Each blade grip of a two-blade helicopter rotor needs an arm through which the controls twist it. The controls end in a small mixing lever, and this arm carries the lever's pivot.

Datum: the mast's centre on the blade's pitch axis; x out along the blade, y toward its leading edge, z up.

- The grip has a flat at y = 11, about 12 mm wide in z, from x = 21 outward. It has M3 threads at x = 63 and 75.
- The lever pivots about the y direction at x = 0, z = 0. Its spacer needs a seat at y = 26. Its M3 screw reaches 7 mm past that seat. On the lever's inner side, 22 mm from the pivot toward the blade, hangs a link whose screw head reaches in to y = 18.5.
- The fixed hub fills x = −19 to 19 and y up to 11. The arm turns past it by up to 20 degrees each way.
- Load at the pivot: 50 N up or down, reversing every turn at 1,375 rpm.

60 a year; outdoor use.

The pivot has to sit over the mast while the only threads are 63 mm away, so this is a long cantilever under a reversing load. I mill it from aluminium 7075-T6 and anodise it.

All of it is 8 mm high in z, the direction of the load, so one outline is cut from plate. The foot is 4 mm thick and lies on the grip's flat out to x = 81. At the first screw the bending is 50 N × 63 mm = 3.2 N m. With the 3.4 mm hole taken out the section modulus is 39 mm³, which gives 80 MPa.

The screws have play in their holes, so only friction keeps the foot from turning on the flat. They are 12 mm apart, and the inner one has to hold 50 N × 75 mm / 12 mm = 310 N. A stainless M3 screw clamps with about 1.5 kN and, at a friction of 0.15, holds only 230 N: the arm would slip, and the blade's pitch would have play. Both screws are therefore class 12.9, zinc-flake coated and tightened to 2 N m. They clamp with about 3.5 kN and hold 520 N.

Inboard of the grip the arm steps forward, to between y = 14 and 17.5. Turned by 20 degrees, its nearest corner is at 14 cos 20° − 4 sin 20° = 11.8 mm, still 0.8 mm off the hub.

A 9 mm wide post rises to y = 26 with an M3 thread right through, longer than the screw needs.

The part in FreeCAD (millimetres):

```python
"""Pitch arm."""

import FreeCAD as App
import Part
from FreeCAD import Vector
import math

CLEAR = {2: 2.4, 2.5: 2.9, 3: 3.4, 4: 4.5, 5: 5.5}  # ISO 273 clearance holes
GRIP_FLAT = 11
ARM_SCREWS = (63, 75)
MIXER_Y = 27


def outline(corners):
    """A face on XY from corners (x, y) or (x, y, radius)."""
    spots, arcs = [Vector(c[0], c[1], 0) for c in corners], []
    for k, corner in enumerate(corners):
        here, radius = spots[k], corner[2] if len(corner) > 2 else 0
        if not radius:
            arcs.append([here])
            continue
        back = (spots[k - 1] - here).normalize()
        on = (spots[(k + 1) % len(spots)] - here).normalize()
        half = back.getAngle(on) / 2
        reach = radius / math.tan(half)
        middle = (back + on).normalize() * (radius / math.sin(half) - radius)
        arcs.append([here + back * reach, here + middle, here + on * reach])
    edges = []
    for arc, after in zip(arcs, arcs[1:] + arcs[:1]):
        if len(arc) == 3:
            edges.append(Part.Arc(*arc).toShape())
        edges.append(Part.LineSegment(arc[-1], after[0]).toShape())
    return Part.Face(Part.Wire(edges))


def hole(mouth, outward, d, depth):
    """A flat-bottomed hole, from its mouth into the piece."""
    return Part.makeCylinder(d / 2, depth, mouth, outward * -1)


AFT = Vector(0, 1, 0)

face, end = MIXER_Y - 1, ARM_SCREWS[1] + 6
profile = outline([(end, GRIP_FLAT, 0), (end, GRIP_FLAT + 4, 2), (34, GRIP_FLAT + 4, 6), (26, 17.5, 6), (4.5, 17.5, 3.2), (4.5, face, 1), (-4.5, face, 1),
                   (-4.5, 14, 2), (20, 14, 6), (26, GRIP_FLAT, 2)])
profile.translate(Vector(0, 0, -4))
arm = profile.extrude(Vector(0, 0, 8))
arm = arm.cut(hole(Vector(0, face, 0), AFT, 3, 14))
for x in ARM_SCREWS:  # M3 class 12.9 at 2 N m: only their friction keeps the foot from turning
    arm = arm.cut(hole(Vector(x, GRIP_FLAT + 4, 0), AFT, CLEAR[3], 4))

result = arm
Part.show(result)
```
